Three hand-driven slides position a microwave probe. The third runs vertically, and this part carries it on the front of the two below. Datum: the vertical slide's centre; x across, y up.

- Slide base: 120 x 120 mm, flat, fixed by M5 screws at (±30, ±48) that reach 7.5 mm past its rear face.
- Behind: the 12 mm thick front edge of a horizontal aluminium foot, 120 mm wide. It has M5 threads 12 mm deep at x = -48, 0 and 48, all at y = 16.
- The slide covers the whole front once fitted, so nothing may stand proud there.
- Load: 6 kg in all, hanging forward with 8.5 N m and to one side with 6 N m.
- Clean indoor use; five a year.

The plate matches the slide, 120 x 120 mm, and is 12 mm thick. That thickness serves two sets of screws from the same side. The slide's four screws enter M5 threads in the plate and end 4.5 mm short of its back.

The three screws into the foot lie under the slide, so their heads sink into 5.5 mm counterbores. That leaves 6.5 mm of plate under each head, and a 16 mm screw reaches 9.5 mm into the foot's thread.

The foot's edge is only 12 mm high, so the forward load levers on 6 mm: 8.5 / 0.006 = 1.4 kN, or 0.47 kN a screw. The sideways moment only shears the outer screws, with 6 / 0.096 = 63 N each. An M5 carries both easily, but this is the softest joint in the stack, and the screws must be tightened fully.

6061 is laser cut and drilled on the mill, then anodised.

The part in OpenSCAD (millimetres):

```openscad
// Lift plate.

$fn = 96;

CLEAR = 5.5;  // M5
HEAD = 8.5;   // M5
STATION_LEG_Z = [27, 1318];
END_T = 12;
ISOLATOR_H = 40;
DECK_T = 6;
DECK_Z = STATION_LEG_Z[1] + END_T + ISOLATOR_H;
BEARER = [60, 100, 2.5, 4];
DECK_TOP = DECK_Z + BEARER[0] + DECK_T;
PLATEN_T = 20;
PLATEN_LIFT = 44;
PLATEN_TOP = DECK_TOP + PLATEN_LIFT + PLATEN_T;
SLIDE_W = 120;
SLIDE_H = 36;
SLIDE_BASE_SCREWS = [for (i = [-1, 1], j = [-1, 1]) [i * 48, j * 30]];
RISER_H = 70;
FEED_T = 12;
LIFT_Z = 1632;
EDGE_SCREWS = [-48, 0, 48];
STACK_TOP = PLATEN_TOP + RISER_H + 2 * SLIDE_H;
eps = 0.01;

// A hole down from the top face; a through hole also opens the bottom face.
module drill(d, depth) {
    through = depth >= FEED_T ? eps : 0;
    translate([0, 0, FEED_T - depth - through])
        cylinder(d = d, h = depth + through + eps);
}

module counterbore(m, depth) {
    drill(CLEAR, depth);
    drill(HEAD + 1, m + 0.5);
}

module plate(w, h, t, r = 2) {
    linear_extrude(t)
        offset(r = r)
            square([w - 2 * r, h - 2 * r], center = true);
}

module lift_plate() {
    difference() {
        plate(SLIDE_W, SLIDE_W, FEED_T);

        rotate([0, 0, 90])
            for (point = SLIDE_BASE_SCREWS)
                translate(point)
                    drill(5, FEED_T);

        for (x = EDGE_SCREWS)
            translate([x, STACK_TOP + FEED_T / 2 - LIFT_Z])
                counterbore(5, FEED_T);
    }
}

lift_plate();
```
